Each rubber track runs on a frame with two side plates; design the one nearer the chassis. We need 8,000 a year. Coordinates are X forward and Z up, from the floor midway between the track axles.

Three 22 mm round posts pass through at (-58, 160), (58, 160) and (10, 98) and carry the frame. Two rollers are held by M8 screws at (-33, 59) and (53, 59). The idler's M8 screw has a 13 mm head that must slide in the plate, from X -192 to -162 at Z 113. A tensioning block, 10 x 20 mm in section, butts against the outer face at (-52, 118); it is pushed forward with 300 N, 35 mm out from the plate.

Belt lugs pass below Z 38 and above Z 188. A bearing housing of 30 mm radius stands at (182, 113). One roller may carry 470 N, shared with the outer plate. Mud gets everywhere.

All the interfaces lie in one plane, so this is a flat laser-cut plate, with no folds. I choose 4 mm S355; posts and tensioning block are welded to it and all is powder-coated together.

The block sets the thickness. Its 300 N at 35 mm gives 10.5 N m. If 60 mm of the plate's height round the block bears it, that is 60 x 4² / 6 = 160 mm3, so 66 MPa. A roller's share of 235 N on 8 x 4 mm is only 7 MPa.

The outline runs from Z 47 to 179, 9 mm clear of the lugs at both edges, and stops at X 128, 24 mm short of the housing. Post holes are 22.3 mm. The idler's slot is 13.4 mm wide, so the screw head slides in it and never has to be reached from the chassis side. Two 56 x 30 mm windows take out about 0.09 kg.

The model, in CadQuery:

```python
"""Inner frame plate."""

import cadquery as cq

PLATE = 4
AXLE_X = 182
AXLE_Z = 113
BELT_IN = 96
ROLLER_R, ROLLER_X = 42, (-33, 53)
ROLLER_Z = AXLE_Z - BELT_IN + ROLLER_R
POSTS, POST_D = [(-58, 160), (58, 160), (10, 98)], 22
IDLER_TRAVEL = (-10, 20)  # back to tension the belt, forward to lever it on

front = 128
post_hole = POST_D + 0.3

# corners (x, z, radius)
outline = [(-212, 96, 14), (-148, 67, 10), (-70, 47, 10), (70, 47, 10), (front, 67, 8), (front, 163, 8), (74, 179, 10), (-74, 179, 10), (-142, 164, 10), (-212, 130, 14)]

plate = (
    cq.Workplane("XZ")
    .polyline([(x, z) for x, z, r in outline])
    .close()
    .pushPoints(POSTS)
    .circle(post_hole / 2)
    .pushPoints([(x, ROLLER_Z) for x in ROLLER_X])
    .circle(4.2)
    .pushPoints([(sum(IDLER_TRAVEL) / 2 - AXLE_X, AXLE_Z)])  # the outer screw clamps the idler; the inner one's head only slides
    .slot2D(IDLER_TRAVEL[1] - IDLER_TRAVEL[0] + 13.4, 13.4)
    .pushPoints([(-104, AXLE_Z), (85, AXLE_Z)])
    .slot2D(26 + 30, 30)
    .extrude(-PLATE)
)

for x, z, r in outline:
    plate = plate.edges(cq.selectors.NearestToPointSelector((x, PLATE / 2, z))).fillet(r)

result = plate
```
